A pump's casing is drawn off forward for cleaning, and the cable bundle that enters through its roof has to stay behind. We need a piece fixed to the pump that fills the opening in the roof and holds the bundle.

Coordinates: x from the pump's centre line, y from the front face of its back plate, rearward positive. The back plate is 14 mm thick. Its top edge is the only support and has M3 threads at x −28 and −12, y 10. The roof's outer face is 2 mm above that edge. The opening runs from x −34 to −5.5 and from y −66 to the rear. The bundle, 16 mm across, enters at x −20, y −53 in a bush for a 20 mm hole, and tugs with up to 10 N as the head moves. Visible, wiped with alcohol. One per machine, 300 a year.

This is a flat tongue that reaches forward from the back plate's edge, so it is laser-cut from sheet. Stainless 304 stands the alcohol uncoated. The laser leaves sharp edges, and a wiping hand meets those of the outline, so they are broken by 0.25 mm on both faces. The holes' edges lie under the bush and the screws' heads.

It measures 27.5 x 79.5 mm. That leaves 0.5 mm to the casing on three sides, so the casing slides past without catching. At 2 mm thick its top is level with the roof.

The bundle comes from above, so a tug lifts the tongue against its screws, 63 mm behind. 10 N gives 630 N mm there, where the two screw holes leave 20.7 mm of width, and 630 / (20.7 x 2² / 6) = 46 MPa. Stainless 304 yields at about 210 MPa. The tongue bends about 0.25 mm, which nobody will notice.

The 20 mm hole takes the bush. A plain bush guides the bundle but doesn't grip it, so the 10 N would reach the connections inside the pump. A cable tie is therefore drawn tight round the bundle on each side of the bush. When the bundle tugs, the lower tie stops against the bush, and the plate takes the 10 N. Two 3.4 mm holes at the rear match the threads in the edge. Their play lets the tongue's front end swing 1.9 mm to either side, so the plate is centred in the opening, with the casing on, before its screws are tightened.

The part in build123d (millimetres):

```python
"""Loom plate. Lies with z = 0 on the back plate's top edge, and holds the bush of the cable bundle."""

from build123d import *

CLEARANCE = {3: 3.4, 4: 4.5, 5: 5.5, 6: 6.6}
EDGE_BREAK = 0.25  # on cut edges that a hand meets
BUSH_HOLE = 20  # a cable tie on each side of the bush grips the bundle
PUMP_W = 68
PUMP_T = 14
EDGE_SCREW_Y = PUMP_T - 4  # the screws in its edges
WRAP_ENTRY = (-20, -53)
SHROUD_CUT_Y = -66
SHROUD_CUT_X = -5.5
SHROUD_GAP = 0.5
LOOM_PLATE_T = 2
LOOM_PLATE_SCREW_X = (-28, -12)
DOWN = (0, 0, -1)
HANG = (Align.CENTER, Align.CENTER, Align.MAX)
CUT = Mode.SUBTRACT


def facing(spots, out, frame=Location()):
    """A place at each spot whose z points out of the work."""
    return [frame * Plane(spot, z_dir=out).location for spot in spots]


def patch(x, y, mode=Mode.ADD, r=0):
    """A rectangle between two x and two y."""
    with Locations((sum(x) / 2, sum(y) / 2)):
        if r:
            RectangleRounded(abs(x[1] - x[0]), abs(y[1] - y[0]), r, mode=mode)
        else:
            Rectangle(abs(x[1] - x[0]), abs(y[1] - y[0]), mode=mode)


def drill(spots, out, d, depth):
    with Locations(*facing(spots, out)):
        Cylinder(d / 2, depth, align=HANG, mode=CUT)


with BuildPart() as plate:
    with BuildSketch():
        patch((SHROUD_GAP - PUMP_W / 2, SHROUD_CUT_X - SHROUD_GAP), (SHROUD_CUT_Y + SHROUD_GAP, PUMP_T), r=1)
    extrude(amount=LOOM_PLATE_T)
    levels = plate.edges().group_by(Axis.Z)
    chamfer(levels[0] + levels[-1], EDGE_BREAK)  # before the holes, whose edges are covered
    drill([(*WRAP_ENTRY, 0)], DOWN, BUSH_HOLE, LOOM_PLATE_T)
    drill([(x, EDGE_SCREW_Y, 0) for x in LOOM_PLATE_SCREW_X], DOWN, CLEARANCE[3], LOOM_PLATE_T)

result = plate.part
```
